Between a strut's motor housing and the neck above it sits a piece that closes the motor and carries the rod's lower stop. Heights are from the strut's lower hinge.

- Housing: bore 32 mm, open to a face at 59.
- Below: still windings, 29 mm across, up to 53.5; a spinning hub, 13 mm across, up to 53; on it a screw collar, 9 mm across, up to 53.5. The 6 mm screw passes on upward, and its 12 mm nut is already on it when this piece is lowered over them.
- Neck: its face lies at 61.5, with a 27 mm recess 2 mm deep. It is centred on the rod before it is tightened, so it must be able to shift by a few hundredths.
- Four M2.5 screws from the neck into the housing, at radius 18.75, at 30°, 150°, 210° and 330°.
- Stop: a rubber ring, 20 × 16.2 × 1, with its underside at 55.5. The rod's 20 mm flange strikes it with 450 N.
- Motor, brake and encoder leads come up at −y, about 17 mm out, with plugs already on.

Build quantity: 1,200 a year.

Aluminium 6061-T6, turned from both ends. A 31.97 mm spigot centres the piece in the housing's bore, and a 44 mm flange, 2.5 mm thick, is clamped between housing and neck.

The stop ring lies in a 22 mm well on a floor 1.5 mm thick. At 450 N the floor's edge sees 450 / (π × 22) × 1.95 / (1.5² / 6) = 34 MPa in bending. Its underside at 54 clears the windings by 0.5 mm and the hub by 1 mm, so no spinning face touches the stop. A 13 mm bore passes the screw and, at assembly, its 12 mm nut with 0.5 mm to spare all round.

The upper pilot is 26.9 mm in the neck's 27 mm, which gives the neck its freedom to find the rod. A notch 6 mm wide is open at the rim, so the leads are laid in from the side and their plugs need no hole to pass. The four screw holes are 2.9 mm.

CAD program (CadQuery, mm):

```python
"""End shield. Closes the motor from above, between housing and neck; its floor carries the lower stop."""

import math
import cadquery as cq

PLAY = 0.03  # of the spigot in the housing's bore
LEAD_IN = 0.3  # the chamfers of spigot, pilot and well
CLEAR = {2: 2.4, 2.5: 2.9, 3: 3.4, 4: 4.5}
STATOR_D = 32
DECK_Z = 59
DECK_R = 22
SHIELD_Z, SHIELD_FLOOR, SHIELD_BORE, SHIELD_WELL, NECK_Z = 54, 55.5, 13, 22, 61.5
PILOT_D, PILOT_H, PILOT_PLAY = 27, 1.5, 0.1  # the neck is centred on the rod before its screws are tightened
NOTCH_R = 17.5
NOTCH_W = 6
NECK_SCREW_R = 18.75
NECK_SCREWS = (30, 150, 210, 330)


def circle_of(radius, angles):
    return [(radius * math.cos(math.radians(a)), radius * math.sin(math.radians(a))) for a in angles]


def section(points):
    """The half section (radius, height) of a round piece."""
    return cq.Workplane("XZ").polyline(points).close()


NECK_HOLES = circle_of(NECK_SCREW_R, NECK_SCREWS)
PILOT_TOP, PILOT_R, SHIELD_R = NECK_Z + PILOT_H, (PILOT_D - PILOT_PLAY) / 2, (STATOR_D - PLAY) / 2
SHIELD_FOOT = [(SHIELD_R - LEAD_IN, SHIELD_Z), (SHIELD_R, SHIELD_Z + LEAD_IN), (SHIELD_R, DECK_Z), (DECK_R, DECK_Z)]
SHIELD_HEAD = [(PILOT_R - LEAD_IN, PILOT_TOP), (PILOT_R, PILOT_TOP - LEAD_IN), (PILOT_R, NECK_Z), (DECK_R, NECK_Z)]
SHIELD_INSIDE = [(SHIELD_WELL / 2 + LEAD_IN, PILOT_TOP), (SHIELD_WELL / 2, PILOT_TOP - LEAD_IN), (SHIELD_WELL / 2, SHIELD_FLOOR), (SHIELD_BORE / 2, SHIELD_FLOOR)]


def lead_notch(z):
    """The leads are laid in from the side."""
    return (
        cq.Workplane("XY", origin=(0, -DECK_R, z))
        .slot2D(2 * (DECK_R - NOTCH_R) + NOTCH_W, NOTCH_W, 90)
    )


shield = (
    section([*SHIELD_FOOT, *SHIELD_HEAD[::-1], *SHIELD_INSIDE, (SHIELD_BORE / 2, SHIELD_Z)])
    .revolve(360, (0, 0), (0, 1))
    .cut(lead_notch(SHIELD_Z).extrude(NECK_Z - SHIELD_Z))
    .copyWorkplane(cq.Workplane("XY", origin=(0, 0, NECK_Z)))
    .pushPoints(NECK_HOLES)
    .hole(CLEAR[2.5])
)

result = shield
```
